An underwater glider rises and sinks by moving mineral oil between two equal flexible vessels, one in the sea and one in dry air. Design the vessel's flexible wall.

- It joins a fixed base to a sliding end plate. Each has a round seat 91 mm across and 9 mm wide with a bead beside it, 94 mm across and 3 mm wide. The beads face each other, 84 mm apart at half stroke.
- The end plate travels 55 mm each way, guided by rods, and must shift about 0.46 L each way.
- A steel band, 7 mm wide and 96.4 mm inside when closed, clamps each end.
- The end plate's nose, 86 mm across, reaches inside.
- Guide rods leave 130 mm outside. Over the vessel in the sea, the flat underside of a housing lies 61 mm from the axis.
- Oil and surroundings stay at nearly equal pressure, down to 1,000 m and near freezing.
- 60 a year.

Pressure is nearly equal on both sides, so the wall only has to fold. I chose a bellows in nitrile, which stands both mineral oil and sea water, moulded between two halves on a core and stripped off it.

Seven folds at 12 mm pitch make up the 84 mm. Closed by 55 mm they have 29 mm left, and fourteen walls of 1.5 mm need 21. Opened by 55 mm the folds still lie at a slant, but are pulled nearly straight: each wall is 13.9 mm long and has 14.5 mm to span, so it stretches by about 4%, which nitrile bears easily. The crests are 118 mm across, clear of the rods and, at half stroke, by 2 mm of the housing; the roots are 94 mm inside, clear of the nose.

Closed, the crests as drawn can touch the housing. The bends sharpen from a radius of 3 mm to 1 mm, so each wall reaches up to 12.7 mm outward instead of 10.5, and the crests come to 61.2 mm from the axis, where they would chafe. They must be made 116 mm across, which leaves 0.8 mm; the opened walls then stretch by about 6%.

Each cuff thickens to 3.5 mm, because a thin wall gives a clamp nothing to squeeze. Its 90 mm bore stretches on to the 91 mm seat, with a recess for the bead. The band squeezes it to 2.7 mm, and a moulded rib, 2.5 mm high, keeps the band from creeping on to the bead.

The model, in CadQuery:

```python
"""Bladder."""

import cadquery as cq


def backward(outline, about):
    return [(d, about - z) for d, z in reversed(outline)]


CUFF_D, CUFF_L, BLADDER_D, BLADDER_WALL, FOLDS, FOLD_PITCH = 94, 11, 118, 1.5, 7, 12
CUFF_BORE = 90
BEAD_W = 3
BAND_AT, CUFF_RIB_W, CUFF_RIB_H = 4.8, 2, 2.5  # from the last fold; a rib beside the bead keeps the clamp on the seat
CUFF_RIB = [(0, BAND_AT - CUFF_RIB_W), (CUFF_RIB_H, BAND_AT - CUFF_RIB_W), (CUFF_RIB_H, BAND_AT), (0, BAND_AT)]


def bellows_section(out, beyond=0):
    """All that lies within the bladder's wall, out from its inner face; the cuffs run on by beyond."""
    bend, end = FOLD_PITCH / 4, FOLDS * FOLD_PITCH
    root, crest = CUFF_D / 2 + out, BLADDER_D / 2 - BLADDER_WALL + out
    hollow, round_ = bend + BLADDER_WALL / 2 - out, bend - BLADDER_WALL / 2 + out
    cuff = [(root, 0)] + ([(root + r, z) for r, z in CUFF_RIB] if out else [(root, BEAD_W), (CUFF_BORE / 2, BEAD_W)])
    cuff += [(cuff[-1][0], CUFF_L + beyond), (0, CUFF_L + beyond)]
    section = cq.Workplane("XZ").polyline([(r, end + z) for r, z in cuff] + backward(cuff, 0))
    for fold in range(FOLDS):
        middle = (fold + 0.5) * FOLD_PITCH
        section = (
            section
            .tangentArcPoint((root + hollow, middle - round_), relative=False)
            .lineTo(crest - round_, middle - round_)
            .threePointArc((crest, middle), (crest - round_, middle + round_))
            .lineTo(root + hollow, middle + round_)
            .tangentArcPoint((root, middle + FOLD_PITCH / 2), relative=False)
        )
    return section.close()


bladder = bellows_section(BLADDER_WALL).revolve(360, (0, 0), (0, 1))
bladder = bladder.cut(bellows_section(0).revolve(360, (0, 0), (0, 1)))

result = bladder
```
